A fingertip wheel on top of a laboratory pipette selects the operating mode. A smaller volume knob sits above it on the same axis. Heights are from the shoulder where the flat of the wheel's shaft begins.
- Shaft: 6 mm, 5.4 mm over the flat, ending at 5.1 mm. It is hollow, and the knob's 3.5 mm shaft passes through it.
- Below: the encoder's 7 mm bushing ends 0.4 mm under the shoulder. The housing's top lies 0.25 to 0.8 mm under the shoulder, and the wheel must not rub on it.
- Knob: 10.4 mm across, underside at 6.3 mm, top at 12.8 mm. It drops 0.5 mm when clicked and must not touch the wheel. At least 5 mm of it must stay free to grip.
- Turns endlessly against detents of up to 14 N mm, with no more than 2 N at the fingertip.
- Goes on from outside, after the housing is closed, and stays on without play.
- Used in gloves; wiped with 70% ethanol.
- 10,000 a year.

Detents of 14 N mm and a 2 N fingertip call for a radius of at least 7 mm. The wheel tapers from 18.4 mm to 16 mm across, so even just below the rounded top edge 14 / 8 = 1.8 N turns it. Eight flutes give a glove some hold, and they lean with the cone, so the mould opens straight.

I mould it in ABS; how it stands ethanol under press-fit stress is to be tested. Three small ribs in the 6.06 mm bore reach 0.1 mm into the shaft and are crushed as the wheel is pushed on. They take up the play, while the flat carries the torque.

The wheel is 7 mm high, which leaves 5.8 mm of the knob to grip. A recess in its top, 10.9 mm across with its floor at 5.3 mm, clears the clicked knob by 0.5 mm. The shaft ends 0.2 mm below that floor. A ring-shaped hollow underneath leaves a 1.4 mm web below the recess, which thins the middle for moulding.

The part in FreeCAD (millimetres):

```python
"""Function wheel. Its underside is at y = 0, on the shoulder of the shaft.

WHEEL_Y, KNOB_Y and the last figure of WHEEL_SHAFT are heights from the foot of the pipette's handle; the shoulder is at WHEEL_Y.
"""

import math

import FreeCAD as App
import Part
from FreeCAD import Vector

CLICK = 0.5
WHEEL_Y = 108.9
WHEEL_D = 18.4
WHEEL_HEIGHT = 7
KNOB_Y = 115.2
KNOB_D = 10.4
RIB_R = 0.4
CRUSH = 0.1
WHEEL_SHAFT = (6, 5.4, 114)

ORIGIN = Vector(0, 0, 0)
AXIS = Vector(0, 1, 0)


def turned(*profile):
    """The solid of a profile of (radius, y) about the wheel's axis."""
    points = [Vector(r, y, 0) for r, y in profile]
    face = Part.Face(Part.makePolygon(points + points[:1]))
    return face.revolve(ORIGIN, AXIS, 360)


def round_bar(d, y0, y1):
    return Part.makeCylinder(d / 2, y1 - y0, Vector(0, y0, 0), AXIS)


def ribbed_bore(d, height, over_flat=None):
    """A seat for a shaft. Three ribs stand into the shaft, and are crushed by it; a flat takes the torque."""
    bore = round_bar(d + 2 * 0.03, 0, height)
    if over_flat:
        z = -(over_flat + 0.03) - d / 2
        bore = bore.cut(Part.makeBox(d, height + 2, d, Vector(-d / 2, -1, z)))
    r = d / 2 + RIB_R - CRUSH
    for angle in (-90, 30, 150):
        a = math.radians(angle)
        base = Vector(r * math.cos(a), -1, -r * math.sin(a))
        bore = bore.cut(Part.makeCylinder(RIB_R, height + 2, base, AXIS))
    return bore


def fluted_cone(d, top_d, height, flutes, flute_r, deep):
    cone = turned((0, 0), (d / 2, 0), (top_d / 2, height), (0, height))
    rim = [e for e in cone.Edges if e.CenterOfMass.y > height - 0.01]
    cone = cone.makeFillet(d / 14, rim)
    sections = []
    for y, radius in ((-0.1, d / 2 - deep / 2), (height + 0.1, top_d / 2 - deep)):
        circle = Part.Circle(Vector(radius + flute_r, y, 0), AXIS, flute_r)
        sections.append(Part.Wire(circle.toShape()))
    flute = Part.makeLoft(sections, True)
    return cone.cut([flute.rotated(ORIGIN, AXIS, 360 * (k + 0.5) / flutes) for k in range(flutes)])


d, flat, _ = WHEEL_SHAFT
recess = KNOB_Y - CLICK - 0.5 - WHEEL_Y
part = fluted_cone(WHEEL_D, 16, WHEEL_HEIGHT, 8, 2.6, 0.8)
part = part.cut(turned((d / 2 + 1.3, 0), (WHEEL_D / 2 - 1.9, 0), (6.3, recess - 1.4), (d / 2 + 1.4, recess - 1.4)))
part = part.cut(round_bar(KNOB_D + 0.5, recess, WHEEL_HEIGHT))
part = part.cut(ribbed_bore(d, WHEEL_HEIGHT, flat))

result = part.removeSplitter()
Part.show(result)
```
